Design the member that ties the front ends of a floor robot's two chassis rails and backs its front covers. Measure from the floor under the drive axle's middle, y rearward. The rails are 8 × 40 flats, outer faces at x ±273, z 243 to 283, ending at y −486. The covers' inner faces run along x ±273 to y −520, then slant to x ±233 at y −567, then straight across. Two covers meet at z 263, and both need fixing near the slanted corners. A charging contact block must sit behind the front at z 220; its body is 84 × 30 and its ears have holes 104 apart. A removable plate, 276 wide and z 200 to 241, covers it and lies with its back at y −567. The bumper's groove begins below z 190. The robot weighs 168 kg filled and may meet a wall at 0.5 m/s, which is 21 J. Indoors, often wet. 200 a year.

The bar follows the inside of the covers, so it is a strip that turns four corners. I cut it by laser from 4 mm mild steel, fold it, weld its ends to the rails and powder coat it. The strip is 40 mm high, the same as the rails, and its outer faces are flush with theirs.

Both covers meet in the middle of that height. Each gets tapped M4 holes 12 mm from the seam, two at each corner, and 4 mm of steel gives more than five turns of thread.

For the charging block the middle of the same blank reaches down to z 194, 320 mm wide. This apron stays above the bumper's groove. It has a window of 84 × 30, two M3 threads for the block's ears and four M4 threads for the cover plate, which rests flat on it.

The folded strip alone does not take a 21 J bump without a lasting dent. It holds 156 000 mm³ of steel. Bent to its yield of 235 MPa everywhere at once, that would store 235² / (6 × 210 000) × 156 000 = 6800 N mm, or 7 J, and a real bump bends only some of it. So an 8 × 40 rib stands behind it at x ±215, welded to it and back to the frame's first cross member, whose front face lies at y −480. Ahead of each rib I ask the covers' designer for a rubber buffer that gives 10 mm under 2100 N. It is 30 wide, 40 high and 25 thick, stands out from the covers at z 243 to 283, and is split at their seam, so that each cover still comes off alone. The bump then peaks near 2 × 21 / 0.010 = 4200 N, and the ribs carry it past the bar's bends. Each rib brings half of it to the cross member, a 20 × 40 tube with 2 mm walls, 50 mm from the rail. That bends the tube to 2100 × 50 / 1440 = 73 MPa, under a third of its yield. Without the buffers the ribs would meet a wall with almost no give, so the robot must not run without them. A bump test with ribs and buffers in place is still to be done.

The part in CadQuery (millimetres):

```python
"""Front bar. Joins the rails' ends behind the seam of the nose, and carries the nose plate and the charging contacts."""

import math
import cadquery as cq

WALL = 3  # formed ABS
HALF = 276
NOSE = -570
NOSE_HALF, CORNER_Y = 234, -521  # the two edges of each front corner
SEAM = 263
SEAM_SCREW = 12
RAIL_H = 40
RAIL_Y = (-486, 158)
FRAME_LOW = SEAM - RAIL_H / 2
PLATE = 4
RIB_X, RIB_T = 215, 8  # ribs that carry a bump past the bends
CROSS_FRONT = -480  # front face of the first cross member, where they end

CORNER_DX, CORNER_DY = HALF - NOSE_HALF, CORNER_Y - NOSE
CORNER_L = math.hypot(CORNER_DX, CORNER_DY)


def symmetric(points):
    return [*points, *((-x, y) for x, y in reversed(points))]


def block(depth, r):
    """The space at a depth behind the nose's outer faces, as high as the rails, with round front corners."""
    plan = [
        (HALF - depth, RAIL_Y[0]),
        (HALF - depth, CORNER_Y + depth * (CORNER_L - CORNER_DY) / CORNER_DX),
        (NOSE_HALF - depth * (CORNER_L - CORNER_DX) / CORNER_DY, NOSE + depth),
    ]
    return (
        cq.Workplane("XY", origin=(0, 0, FRAME_LOW))
        .polyline(symmetric(plan))
        .close()
        .extrude(RAIL_H)
        .edges("|Z and (not >Y)")
        .fillet(r)
    )


face = NOSE + WALL

# folded bar
part = block(WALL, 2 * PLATE).cut(block(WALL + PLATE, PLATE))

# nose plate
plate_low, plate_top = 194, FRAME_LOW + 10
part = part.union(
    cq.Workplane("XZ", origin=(0, face, (plate_low + plate_top) / 2))
    .rect(320, plate_top - plate_low)
    .extrude(-PLATE)
    .edges("|Y")
    .fillet(5)
)

# ribs
part = part.union(
    cq.Workplane("XY", origin=(0, (face + CROSS_FRONT) / 2, SEAM))
    .pushPoints([(RIB_X, 0), (-RIB_X, 0)])
    .box(RIB_T, CROSS_FRONT - face, RAIL_H)
)

# opening and screws of the charging contacts
dock = cq.Workplane("XZ", origin=(0, face, 220))
part = part.cut(dock.rect(84, 30).extrude(-PLATE).edges("|Y").fillet(3))
part = part.cut(
    cq.Workplane("XZ", origin=(0, face, 220))
    .pushPoints([(-52, 0), (52, 0)])
    .circle(3 / 2)
    .extrude(-PLATE)
)

# screws of the nose plate
part = part.cut(
    cq.Workplane("XZ", origin=(0, NOSE, 220.5))
    .rarray(144, 21, 2, 2)
    .circle(4 / 2)
    .extrude(-(WALL + PLATE + 1))
)

# screws through the front corners, above and below the seam
corner = cq.Plane(
    origin=(NOSE_HALF, NOSE, SEAM),
    xDir=(CORNER_DX, CORNER_DY, 0),
    normal=(CORNER_DY, -CORNER_DX, 0),
)
corner_screws = (
    cq.Workplane(corner)
    .pushPoints(
        [
            ((x - NOSE_HALF) * CORNER_L / CORNER_DX, z)
            for x in (243, 256)
            for z in (-SEAM_SCREW, SEAM_SCREW)
        ]
    )
    .circle(4 / 2)
    .extrude(-(WALL + PLATE + 1))
)
part = part.cut(corner_screws).cut(corner_screws.mirror("YZ"))

result = part
```
